- Front half of a lamp housing on the right side of a patrol robot's tower.
- Datum: x = 0 at the tower's wall, outward; y = 0 at the seam with the rear half, forward; z = 0 at the housing's bottom.
- Six M5 screws come from inside the tower at y = 150, 35 and −20, z = 20 and 100. They end in nuts on a 4 mm support plate just inside the housing's wall.
- Cables come through a 62 mm hole in the tower's 2 mm sheet at y = 90, z = 57.
- Rear half: 228 × 137 at the seam, removable for service. Its 20 mm tongue enters here and takes three M3 countersunk screws at y = 10.
- Blinker: 128 × 36 module with two lit rows of 105 × 11, 21 apart, centred at x = 88, y = 200, z = 80, facing forward and 28° up. Two tapping screws, 118 apart.
- Strobe: 112 × 25, at x = 86, y = 212, z = 23, facing forward and 14° down. Two M3 screws, 72 apart.
- Rain. Ten a year.

Two lamps at different slopes, a cable passage and a screwed joint in one shell suit sintered PA12, which needs no mould. Walls are 3 mm, with one 4 mm ring rib at y = 60.

Each lamp gets its own flat facet. The blinker screws on from inside, to a seat 11 mm behind the facet, and shines through two 106 × 12 slots. The strobe sits outside over a 12 mm cable hole.

The last two tower screws lie behind the seam. Two tabs reach back under them, so they clamp this half and leave the rear half free to come off.

A printed collar, 61 outside and 56 inside, passes through the tower's hole and keeps the cables off the sheet's edge. The screw holes are 6 mm, for the scatter of a welded tower.

Rain has three ways in. The blinker's slots fall inward at 28°, leave 0.5 mm open round the lit rows and end at a seat without a seal. At fitting, fill the gap round both lit rows with clear silicone from outside; it is cut out again to change the blinker. What still runs in would stand up to 5 mm deep ahead of the rib, so a 5 mm hole at x = 86, y = 70 drains the floor there. Water between housing and tower would also find the 0.5 mm gap round the collar: lay a bead of silicone on the housing's wall round the collar before it is screwed on. The third way is the seam, which crosses the housing's level top: once the rear half is on, draw a bead of silicone over the seam there; it is cut again for service.

The part in CadQuery (millimetres):

```python
"""Right pod front, drawn in the robot's frame: the tower's wall is at x = -150 and outward is -x, the seam is at y = 200 and forward is -y,
and the housing's bottom is at z = 975. It is built as the left one, on +x, and mirrored at the end.
The pod is the housing, the tail its rear half, and the spar the support plate, which also carries the tail.
"""

import cadquery as cq

SKIN = 2
TOWER_X = 150
WALL = 3
POD_X, POD_Z, POD_SEAM = 378, (975, 1112), 200
POD_NOSE, POD_BROW, POD_CHIN_Y = (319, -18, 1022), (18, 1089), -6
POD_LAP = 20
POD_RIB_Y, POD_RIB_T, POD_BOLT_Y, POD_BOLT_Z, POD_TAB = 140, 4, (50, 165, 220), (995, 1075), 22
SPAR_Y = 34
SPAR_Z = (984, 1104)
SPAR_T = 4
DOWN = (0, 0, -1)
LEFT = (1, 0, 0)
CLEAR = {3: 3.4, 5: 5.5}

POD_PORT, POD_PORT_D = (110, 1032), 56
LINING = 5  # a printed collar, so much wider than its port, keeps the cables off the sheet's edge
BROW_WAY = (0, POD_NOSE[2] - POD_BROW[1], POD_BROW[0] - POD_NOSE[1])
CHIN_WAY = (0, POD_Z[0] - POD_NOSE[2], POD_NOSE[1] - POD_CHIN_Y)
BLINKER = cq.Plane((238, (POD_NOSE[1] + POD_BROW[0]) / 2, (POD_NOSE[2] + POD_BROW[1]) / 2), LEFT, BROW_WAY)
STROBE = cq.Plane((236, (POD_NOSE[1] + POD_CHIN_Y) / 2, (POD_NOSE[2] + POD_Z[0]) / 2), LEFT, CHIN_WAY)
BLINKER_SEAT = 11


def across(a, b):
    """Three points of the facet that runs along x through two (y, z)."""
    return [(0, *a), (0, *b), (1, *a)]


def faceted(facets, core, inset=0):
    """The convex body ahead of the point core, with a facet through each three points, set in by inset."""
    body = cq.Workplane("XZ", origin=core).rect(1000, 1000).extrude(1000)
    for points in facets:
        a, b, c = [cq.Vector(*p) for p in points]
        n = (b - a).cross(c - a).normalized()
        if n.dot(a - cq.Vector(*core)) < 0:
            n = n * -1
        outside = cq.Workplane(cq.Plane(a - n * inset, normal=n)).rect(4000, 4000).extrude(2000)
        body = body.cut(outside)
    return body


def pod_body(inset):
    (x, y, z), (low, top) = POD_NOSE, POD_Z
    shoulder, crown, hip, keel = (POD_X, POD_SEAM, 1096), (362, POD_SEAM, top), (POD_X, POD_SEAM, 997), (356, POD_SEAM, low)
    outline = [(POD_SEAM, low), (POD_CHIN_Y, low), (y, z), POD_BROW, (110, top), (POD_SEAM, top)]
    facets = [across(a, b) for a, b in zip(outline, outline[1:])]
    facets += [
        [(TOWER_X, 0, low), (TOWER_X, 0, top), (TOWER_X, POD_SEAM, top)],
        [shoulder, hip, POD_NOSE],
        [shoulder, crown, (327, 12, 1074)],
        [hip, keel, (x, y, 986)],
    ]
    return faceted(facets, (250, POD_SEAM, 1050), inset)


def pod_room():
    """The hollow on both sides of the pod's ring rib, whose opening passes the cables and a hand"""
    rib = cq.Workplane(origin=(TOWER_X, POD_RIB_Y - POD_RIB_T / 2, POD_Z[0])).box(
        POD_X - TOWER_X, POD_RIB_T, POD_Z[1] - POD_Z[0], centered=False
    )
    opening = (
        cq.Workplane("XZ", origin=(262, POD_RIB_Y + POD_RIB_T, 1049))
        .rect(156, 76)
        .extrude(2 * POD_RIB_T)
        .edges("|Y")
        .fillet(30)
    )
    seat = cq.Workplane(BLINKER).rect(148, 54).extrude(-BLINKER_SEAT)
    return pod_body(WALL).cut(rib).union(opening).cut(seat)


def spar_way():
    """The gap along the inner wall through which the spar slides with its nuts"""
    way = cq.Workplane(origin=(TOWER_X, SPAR_Y, SPAR_Z[0] - 1)).box(
        WALL + SPAR_T + 4, POD_SEAM - SPAR_Y, SPAR_Z[1] - SPAR_Z[0] + 2, centered=False
    )
    return pod_body(WALL).intersect(way)


def pod_tabs():
    """Two tabs of the front half reach back under the last bolts, so that these do not clamp the tail"""
    return (
        cq.Workplane("YZ", origin=(TOWER_X, 0, 0))
        .pushPoints([(POD_SEAM, z) for z in POD_BOLT_Z])
        .slot2D(2 * (POD_BOLT_Y[-1] - POD_SEAM) + POD_TAB, POD_TAB)
        .extrude(WALL)
    )


def make_left_pod_front():
    pod = pod_body(0).cut(pod_room()).cut(spar_way()).union(pod_tabs())

    # the blinker's recess, slots and screws
    recess = (
        cq.Sketch()
        .polygon([(-70, -23), (70, -23), (70, 12), (59, 23), (-70, 23), (-70, -23)])
        .vertices()
        .fillet(3)
    )
    pod = pod.cut(cq.Workplane(BLINKER).placeSketch(recess).extrude(-3))
    # sealed round the lit rows at fitting
    pod = pod.cut(
        cq.Workplane(BLINKER).pushPoints([(0, -10.5), (0, 10.5)]).slot2D(106, 12).extrude(-BLINKER_SEAT - 1)
    )
    pod = pod.cut(
        cq.Workplane(BLINKER)
        .workplane(offset=-BLINKER_SEAT - 0.5)
        .pushPoints([(-59, 0), (59, 0)])
        .circle(2.3 / 2)
        .extrude(7.5)
    )

    # the strobe's screws and cable
    pod = pod.cut(
        cq.Workplane(STROBE).pushPoints([(-36, 0), (36, 0)]).circle(CLEAR[3] / 2).extrude(5, both=True)
    )
    pod = pod.cut(cq.Workplane(STROBE).circle(12 / 2).extrude(5, both=True))

    # drains the floor ahead of the rib
    pod = pod.cut(cq.Workplane(origin=(236, POD_RIB_Y - 10, POD_Z[0])).circle(5 / 2).extrude(WALL + 1))

    # in the face between tower and pod
    pod = pod.cut(
        cq.Workplane("YZ", origin=(TOWER_X, 0, 0))
        .pushPoints([(y, z) for z in POD_BOLT_Z for y in POD_BOLT_Y])
        .circle((CLEAR[5] + 0.5) / 2)
        .extrude(WALL)
    )
    port = cq.Workplane("YZ", origin=(TOWER_X - SKIN - 1, *POD_PORT))
    pod = pod.union(port.circle((POD_PORT_D + LINING) / 2).extrude(SKIN + 2))
    pod = pod.cut(port.circle(POD_PORT_D / 2).extrude(9))

    # the lap's screws, two in the top and one in the bottom
    lap_y = POD_SEAM - POD_LAP / 2
    top = cq.Workplane("XY", origin=(0, lap_y, POD_Z[1]))
    bottom = cq.Workplane(cq.Plane((325, lap_y, POD_Z[0]), LEFT, DOWN))
    pod = pod.copyWorkplane(top).pushPoints([(185, 0), (325, 0)]).cskHole(CLEAR[3], 6.8, 90, depth=WALL + 1)
    pod = pod.copyWorkplane(bottom).pushPoints([(0, 0)]).cskHole(CLEAR[3], 6.8, 90, depth=WALL + 1)
    return pod


result = make_left_pod_front().mirror("YZ")
```
